A handle bracket on a portable case pulls up with 185 N at the middle of a cover of 1 mm steel, which is stiff only at its two bent shoulders. This part lies under the cover and carries that pull out to the shoulders: with the origin on the cover's underside below the bracket, the flat top ends at y = ±58, and two M4 screws come up through at x = ±5.25, y = 0. Rows of air slots begin 17 mm away in x, sockets lie 17 mm below the cover, and 6,000 pieces are needed a year.

The 1 mm cover can't do this alone. A strip 28 mm wide has a section modulus of 4.7 mm³, and 185 × 112/4 = 5,180 N mm would put 1,100 MPa in it. Depth is the cheapest cure, so I make a channel.

It is 112 mm long and stops 2 mm short of each shoulder's bend. It is 28 mm wide, clear of the air slots, and 10 mm deep, which leaves 7 mm to the sockets. In 1.5 mm DC01, with both screw holes taken off, the section modulus is about 72 mm³ and the stress 72 MPa.

The blank is a plain rectangle, sheared from strip as wide as the part is long, with two 4.5 mm holes pierced well clear of the bends. Two flanges are then bent at 1.5 mm inside radius. The back stays flat, so it lies against the cover along its whole length.

The model, in CadQuery:

```python
"""Handle bearer. A channel welded under each bracket, which takes the weight across to the cover's bends; its back is z = 0."""

import cadquery as cq

M4_CLEAR = 4.5
BOSS_PITCH = 10.5
BEARER_L, BEARER_W, BEARER_H = 112, 28, 10
FRAME_T = 1.5
FRAME_R = 1.5

channel = (
    cq.Workplane("XY", origin=(0, 0, -BEARER_H))
    .box(BEARER_W - 2 * FRAME_T, BEARER_L, BEARER_H - FRAME_T, centered=(True, True, False))
    .edges("|Y and >Z")
    .fillet(FRAME_R)
)

bearer = (
    cq.Workplane("XY", origin=(0, 0, -BEARER_H))
    .box(BEARER_W, BEARER_L, BEARER_H, centered=(True, True, False))
    .edges("|Y and >Z")
    .fillet(FRAME_R + FRAME_T)
    .cut(channel)
    .faces(">Z")
    .workplane(origin=(0, 0, 0))
    .rarray(BOSS_PITCH, 1, 2, 1)
    .hole(M4_CLEAR)
)

result = bearer
```
